Design the bottom end of a robot's lower leg, which joins its two side plates and holds the ankle. Heights are above the ankle's pitch axis. The plates' inner faces are 80 mm apart and their rounded ends, of 20 mm radius, reach down to 90 mm. Between them a drive 76 mm across is centred at 185 mm. The ankle's cross measures 39.7 mm over its thrust washers, which are 32 mm across and need 0.15 mm of play each side. It turns on two needle bearings of 16 x 22 x 14 mm, which bear no tilt. The foot pitches from -30° to 45°, and its fork sweeps a 45 mm radius about the ankle. The foot also rolls 20° each way; the fork's two lugs, front and rear, are 36 mm wide and their inner faces 44 mm apart. A shin guard is held at two points 28 mm apart, 119 mm up and 20 mm ahead of the axis, with screws from behind. A hard landing puts 3.35 kN on each bearing. Yearly need: 200.

It's a fork upside down: a block between the plates and two arms down to the ankle. I mill it from 7075 billet, since 200 a year wouldn't pay for a forging that needs the same machining.

The arms' inner faces are 40 mm apart, and the crotch is at 46 mm, just outside the foot's sweep. At 45° of pitch with 20° of roll, the fork's front lug would cut 0.6 mm into a square front inner edge, about 13 mm up. So that edge is chamfered on both arms, from 5 to 35 mm up and 3 mm wide where the lug passes. This clears the lug by 0.8 mm, where a 2 mm chamfer would leave only 0.3 mm before the ankle's play, and it still leaves the thrust washers their whole face. Each arm is 11 mm thick. A 28 mm boss lengthens the bearing's seat to 14.5 mm, enough for the whole cup. The seats are 21.96 mm, a press fit, and both are bored in one pass because needles don't forgive tilt. Beside the bore 11 x 14 mm of each arm is left, even without the boss, and 3.35 kN gives only 22 MPa there, so the seats set the size more than this load does.

The block rises to 141 mm, 6 mm below the drive. It is pocketed from behind to a 6 mm front web with a window, and the guard's screws pass through that web. Each plate is held by four M5 screws, with two 5 mm dowels 34 mm apart that take the bending.

The model, in CadQuery:

```python
"""Shank strut. The origin is on the knee's axis, 370 mm above the ankle's pitch axis; X runs across the leg, Y to the back and Z up."""

import math
import cadquery as cq

SHANK = 370
LEAD_IN = 0.5


def polar(r, angle, centre=(0, 0)):
    return centre[0] + r * math.cos(math.radians(angle)), centre[1] + r * math.sin(math.radians(angle))


def pairs(*spots):
    return [(s * x, y) for x, y in spots for s in (-1, 1)]


DOWEL_FIT = 0.02  # of the reamers: under for the half that is pressed in, over for the half that a piece slides on
REAM_STOCK = 0.2

TIGHT = 0.02  # of a bearing in its seat, N7
SHANK_X = 40
STRUT_Y = 20
LUG_X = 20
LUG_T = 11
LUG_BOSS_D, LUG_BOSS_L = 28, 14.5  # round each ankle bearing, from the lug's inner face
ANKLE_NEEDLES = (16, 22, 14)

STRUT_SCREWS = pairs((11, -238), (10, -264))  # M5, at (y, z)
SCREW_D, SCREW_PITCH, THREAD_DEPTH = 5, 0.8, 11.2
STRUT_DOWELS = [(0, -252 - 17), (0, -252 + 17)]  # they take the shank's bending
DOWEL_D, DOWEL_DEPTH = 5, 6.5
GUARD_SCREWS = pairs((14, -251))  # at (x, z)
GUARD_HOLE_D = 3.4
ANKLE_SEAT = round(ANKLE_NEEDLES[1] - 2 * TIGHT, 2)  # drawn cups in aluminium

arm, boss, crotch = LUG_X + LUG_T, LUG_X + LUG_BOSS_L, 46 - SHANK

# Front outline
half = [(LUG_X, crotch), (LUG_X, -SHANK - 20), (arm, -SHANK - 20), (arm, -318), (SHANK_X, -276), (SHANK_X, -229)]
strut = (
    cq.Workplane("XZ")
    .polyline(half + [(-x, z) for x, z in reversed(half)])
    .close()
    .extrude(STRUT_Y + 5, both=True)
)
for z, r in ((crotch, 9), (-318, 40), (-276, 20)):
    strut = strut.edges("|Y").filter(lambda e: abs(e.Center().z - z) < 0.1).fillet(r)

# Side outline: straight flanks that taper to the round foot
lean = math.degrees(math.atan2(STRUT_Y - 2, 60) - math.asin(16 / math.hypot(STRUT_Y - 2, 60)))
bend = (STRUT_Y - 2, -310)
(y0, z0), (y1, z1), (y2, z2) = polar(2, 0, bend), polar(2, -lean / 2, bend), polar(2, -lean, bend)
y3, z3 = polar(18, -lean, (0, -SHANK))
side = (
    cq.Workplane("YZ")
    .moveTo(-STRUT_Y, -200)
    .lineTo(STRUT_Y, -200)
    .lineTo(y0, z0)
    .threePointArc((y1, z1), (y2, z2))
    .lineTo(y3, z3)
    .threePointArc((0, -SHANK - 18), (-y3, z3))
    .lineTo(-y2, z2)
    .threePointArc((-y1, z1), (-y0, z0))
    .close()
    .extrude(SHANK_X + 5, both=True)
)
strut = strut.intersect(side)

# Pockets from the back and the front, and the hole across
back = cq.Workplane("XZ", origin=(0, STRUT_Y, -275)).rect(48, 78).extrude(2 * STRUT_Y - 6).edges("|Y").fillet(7)
front = cq.Workplane("XZ", origin=(0, 0, -285)).rect(32, 42).extrude(STRUT_Y).edges("|Y").fillet(7)
across = cq.Workplane("YZ", origin=(0, 0, -291)).circle(9).extrude(SHANK_X, both=True)
strut = strut.cut(back).cut(front).cut(across)

# Ankle bearings' bosses and seats, with a lead-in at each mouth
for s in (-1, 1):
    strut = strut.union(
        cq.Workplane("YZ", origin=(s * arm, 0, -SHANK)).circle(LUG_BOSS_D / 2).extrude(s * (boss - arm))
    )
strut = strut.cut(cq.Workplane("YZ", origin=(0, 0, -SHANK)).circle(ANKLE_SEAT / 2).extrude(SHANK_X, both=True))
strut = (
    strut.edges("%CIRCLE")
    .filter(lambda e: abs(e.radius() - ANKLE_SEAT / 2) < 0.001 and abs(abs(e.Center().x) - boss) < 0.01)
    .chamfer(LEAD_IN)
)

for s in (-1, 1):
    # Chamfer on the front inner edge, for the foot's front lug at full pitch and roll; it stays outside the thrust washer
    strut = strut.cut(
        cq.Workplane("XY", origin=(0, 0, 5 - SHANK))
        .polyline([(s * (LUG_X - 1), -14.5), (s * (LUG_X + 5.5), -21), (s * (LUG_X - 1), -21)])
        .close()
        .extrude(30)
    )

    # Threads and reamed dowel seats, each over the drill's deeper hole
    flank = cq.Workplane("YZ", origin=(s * SHANK_X, 0, 0))
    for spots, d, depth in (
        (STRUT_SCREWS, SCREW_D, THREAD_DEPTH),
        (STRUT_SCREWS, SCREW_D - SCREW_PITCH, THREAD_DEPTH + 2 * SCREW_PITCH),
        (STRUT_DOWELS, DOWEL_D - DOWEL_FIT, DOWEL_DEPTH),
        (STRUT_DOWELS, DOWEL_D - REAM_STOCK, DOWEL_DEPTH + 1.5),
    ):
        strut = strut.cut(flank.pushPoints(spots).circle(d / 2).extrude(-s * depth))

# Clearance holes for the guard's screws
strut = strut.cut(
    cq.Workplane("XZ", origin=(0, 6 - STRUT_Y, 0)).pushPoints(GUARD_SCREWS).circle(GUARD_HOLE_D / 2).extrude(6)
)

result = strut
```
